In a peristaltic sample pump this part carries three rollers that squeeze a 13 × 8 mm silicone tube against a round track of 90 mm diameter, at 300 rpm in either direction. Measured forward from the motor shaft's shoulder, the 10 mm shaft ends at 24.5 mm, its 3 × 3 mm key lies from 4 to 20 mm, the tube's centre is at 15.5 mm and the cover at 33 mm; an M5 screw with a 15 mm washer goes into the shaft's end. Rollers are 22 mm across and 23 mm long with their shims, turn on 5 × 30 mm dowel pins, and must leave 4.2 mm for the tube's two walls. Torque is 1.5 N m, 4 N m at the start; 60 a year.

The roller gap fixes the pin circle: 45 − 4.2 − 11 = 29.8 mm radius. Two flanges of 72 mm diameter and 4 mm thickness hold the pins at both ends, with a 23 mm groove between them for roller and shims. 

The hub is 30 mm across, which clears the rollers by 3.8 mm. The whole is 31 mm long and stays 2 mm behind the cover. A recess of 16 mm diameter and 6 mm depth lets the washer pull the rotor against the shaft's shoulder.

It is turned from aluminium 6061-T6. Then come the keyway, which takes up to 4 / 0.005 = 800 N at the shaft's surface, and three 4.98 mm holes that grip the pins.

CAD program (CadQuery, mm):

```python
"""Pump rotor."""

import cadquery as cq

ROTOR_D = 72
ROTOR_HUB = 30
ROTOR_FLANGE = 4
ROTOR_GAP = 23
SHAFT_D = 10
KEY_W = 3
KEY_TOP = 6.4
WASHER_SEAT = 16
WASHER_DEPTH = 6
ROLLER_R = 29.8
ROLLERS = 3
PIN_HOLE = 4.98
ROTOR_EDGE = 0.5
ROTOR_L = ROTOR_GAP + 2 * ROTOR_FLANGE

gap = (
    cq.Workplane("XY", origin=(0, 0, ROTOR_FLANGE))
    .circle(ROTOR_D / 2)
    .circle(ROTOR_HUB / 2)
    .extrude(ROTOR_GAP)
)
keyway = cq.Workplane("XY").box(KEY_TOP, KEY_W, ROTOR_L, centered=(False, True, False))  # DIN 6885 keyway for a 10 shaft

rotor = (
    cq.Workplane("XY")
    .circle(ROTOR_D / 2)
    .extrude(ROTOR_L)
    .edges("%CIRCLE")
    .chamfer(ROTOR_EDGE)
    .cut(gap)
    .faces(">Z")
    .workplane(origin=(0, 0, ROTOR_L))
    .cboreHole(SHAFT_D, WASHER_SEAT, WASHER_DEPTH)
    .faces(">Z")
    .workplane(origin=(0, 0, ROTOR_L))
    .polarArray(ROLLER_R, 90, 360, ROLLERS)
    .hole(PIN_HOLE)
    .cut(keyway)
)

result = rotor
```
